The lower arm of a heavy robot is driven on its left and needs a second support on its right. There the frame's iron cheek has an 80 mm H7 bore, 72 mm deep, in a machined boss 124 mm across. Measured inward from the boss's outer face, a sealed spherical roller bearing of 60 mm bore, already fitted in the arm, lies between 106 and 140 mm. The part joins the two. It carries about 32 kN across its axis, the bearing's share of a 57 kN spring. The bearing must be free to find its place along the axis, and fitters must be able to draw the part out from outside. The arm swings +80/-65°, in spray and dust; 1,500 a year.

The part is a stepped shaft that goes in from outside. Its 80.05 mm seat fills 69 mm of the cheek's bore with an r6 fit. It is cooled to go in, and then sits without play or screws. A 112 mm flange, 8 mm thick, stops it against the boss and sets its depth.

The tip is 59.98 mm and slides in the bearing. Its shoulder ends 1 mm short of the bearing, so the arm's own drive alone fixes the arm sideways.

Between the seats the shaft is 72 mm thick. The load acts 51 mm from the cheek, which gives 32,000 × 51 / 36,600 = 45 MPa. Stiffness matters more than strength here.

I choose 42CrMo4, turned, with both seats ground. An M20 thread, 30 mm deep in the outer end, takes a puller, because a shrunk shaft can't otherwise be drawn from a blind side. The outside is painted.

The model, in FreeCAD:

```python
"""Support shaft. It lies along z, which points outward; the outer face of the cheek's boss is at z = 442."""

import FreeCAD as App
import Part
from FreeCAD import Vector

PITCH = {3: 0.5, 4: 0.7, 5: 0.8, 6: 1, 8: 1.25, 10: 1.5, 12: 1.75, 16: 2, 20: 2.5, 24: 3}

RING_PRESS = 0.02
FLOAT = 1
CHEEK_BOSS = 442
SUPPORT_FLOOR, SUPPORT_TIP, SUPPORT_SEAT = 302, 60 - RING_PRESS, 80.05  # H7/r6: the shaft is put in cold, and its tip slides in the bearing
SUPPORT_SHAFT = [(0, SUPPORT_FLOOR - 3), (29, SUPPORT_FLOOR - 3), (SUPPORT_TIP / 2, SUPPORT_FLOOR), (SUPPORT_TIP / 2, 336 + FLOAT), (36, 336 + FLOAT), (36, 370), (39, 370), (SUPPORT_SEAT / 2, 373),
                 (SUPPORT_SEAT / 2, CHEEK_BOSS), (56, CHEEK_BOSS), (56, 448), (54, 450), (36, 450), (34, 453), (0, 453)]


def turned(profile):
    """Revolves a profile about an axis."""
    points = [Vector(r, 0, z) for r, z in profile]
    face = Part.Face(Part.makePolygon(points + points[:1]))
    return face.revolve(Vector(0, 0, 0), Vector(0, 0, 1), 360)


def drilled_room(level, d, depth, pitch):
    """A hole of diameter d, down from a level; it is tapped so deep, and drilled three pitches further."""
    r, full = (d - pitch) / 2, depth + 3 * pitch
    room = [(0, -0.5), (d / 2, -0.5), (d / 2, depth), (r, depth), (r, full), (0, full + 0.6 * r)]
    return turned([(u, level - v) for u, v in room])


result = turned(SUPPORT_SHAFT).cut(drilled_room(453, 20, 30, PITCH[20]))
Part.show(result)
```
